Over rough ground a rover's two batteries must stay put: together they form a block 188 mm across, 151 mm along and 65 mm thick, weigh 5 kg, and are pushed up by foam with 380 N until their top is 69 mm above the floor. Four M5 studs stand 114.5 mm to each side of the block's centre and 18 mm fore and aft of it; the terminals stick out of the two side faces, 59 to 71 mm aft of centre, and the deck's underside is 75 mm above the floor. Batteries 2 mm over size must still go in, with 6 mm foam lining the sides, in 50 rovers a year.

One piece has to hold the block down and also stop it sliding all four ways. I cut a cross from 2 mm 5052 sheet and fold it six times: two legs with feet, and two short tongues over the front and rear faces. Laser and press brake suit 50 a year.

Inside it measures 199 × 162 mm, 5.5 mm clear of the block on every side; foam fills that gap and gives way to an oversize battery. The roof's top is at 71 mm, 4 mm below the deck. That holds at the legs: a strip of 60 × 2 mm is soft over 200 mm, and the foam bows its middle up by about 1.6 mm, so about 2.4 mm stay free there. The bow eases the foam to some 230 N, still over four times the batteries' weight of 49 N. Batteries 2 mm too thick bow the roof by over 3 mm, close to the deck.

The legs are 60 mm wide, so their edges stay 29 mm from the terminals. The tongues are 40 mm wide and reach down 16 mm, with 6 mm fillets at their roots. The feet have 5.5 mm holes for the studs.

The part in build123d (millimetres):

```python
"""Battery strap. A hat over both batteries; two tongues keep them from sliding fore and aft."""

from build123d import *

SHEET = 3
CLEAR = {3: 3.4, 4: 4.5, 5: 5.5, 6: 6.6, 8: 9}
DECK = 175
TUB_H = 78
TUB_TOP = DECK - SHEET
TUB_Z = TUB_TOP - TUB_H
FLOOR = TUB_Z + SHEET
BATTERY_L = 151
BATTERY_H = 94
BATTERY_T = 65
PAD_T = 6
PAD_SQUEEZE = 2
BATTERY_Z = FLOOR + PAD_T - PAD_SQUEEZE
STRAP_T, STRAP_R, STRAP_W, STRAP_FOOT = 2, 2, 60, 24
STRAP_PLAY = 5.5  # on each side, filled by foam: batteries 2 over their size go in
STRAP_H = BATTERY_Z + BATTERY_T + STRAP_T - FLOOR
STRAP_LEG = BATTERY_H + STRAP_PLAY
STRAP_STUD_X, STRAP_STUD_PITCH = STRAP_LEG + 15, 36
TONGUE_W, TONGUE_DROP, TONGUE_ROOT, STRAP_CORNER = 40, 16, 6, 4
TONGUE_REACH = BATTERY_L / 2 + STRAP_PLAY


def strip(points, thickness, radius):
    """The section of a bent strip, from the corners of its middle line and its inside radius."""
    with BuildSketch(mode=Mode.PRIVATE) as section:
        with BuildLine():
            FilletPolyline(*points, radius=radius + thickness / 2)
        trace(line_width=thickness)
    return section.sketch


leg, roof, reach = STRAP_LEG + STRAP_T / 2, STRAP_H - STRAP_T / 2, TONGUE_REACH + STRAP_T / 2
half = [(STRAP_LEG + STRAP_FOOT, STRAP_T / 2), (leg, STRAP_T / 2), (leg, roof)]
with BuildPart() as strap:
    with BuildSketch(Plane.XZ):
        add(strip(half + [(-x, z) for x, z in half[::-1]], STRAP_T, STRAP_R))
    extrude(amount=STRAP_W / 2, both=True)
    with BuildSketch(Plane.YZ):
        add(strip([(-reach, STRAP_H - TONGUE_DROP), (-reach, roof), (reach, roof), (reach, STRAP_H - TONGUE_DROP)], STRAP_T, STRAP_R))
    extrude(amount=TONGUE_W / 2, both=True)
    uprights = strap.edges().filter_by(Axis.Z)
    fillet(uprights.filter_by_position(Axis.Y, -STRAP_W / 2, STRAP_W / 2).filter_by_position(Axis.X, -TONGUE_W, TONGUE_W), TONGUE_ROOT)
    uprights = strap.edges().filter_by(Axis.Z).group_by(Axis.X)
    fillet(uprights[0] + uprights[-1], STRAP_CORNER)
    with GridLocations(2 * STRAP_STUD_X, STRAP_STUD_PITCH, 2, 2):
        Hole(CLEAR[5] / 2)

result = strap.part
```
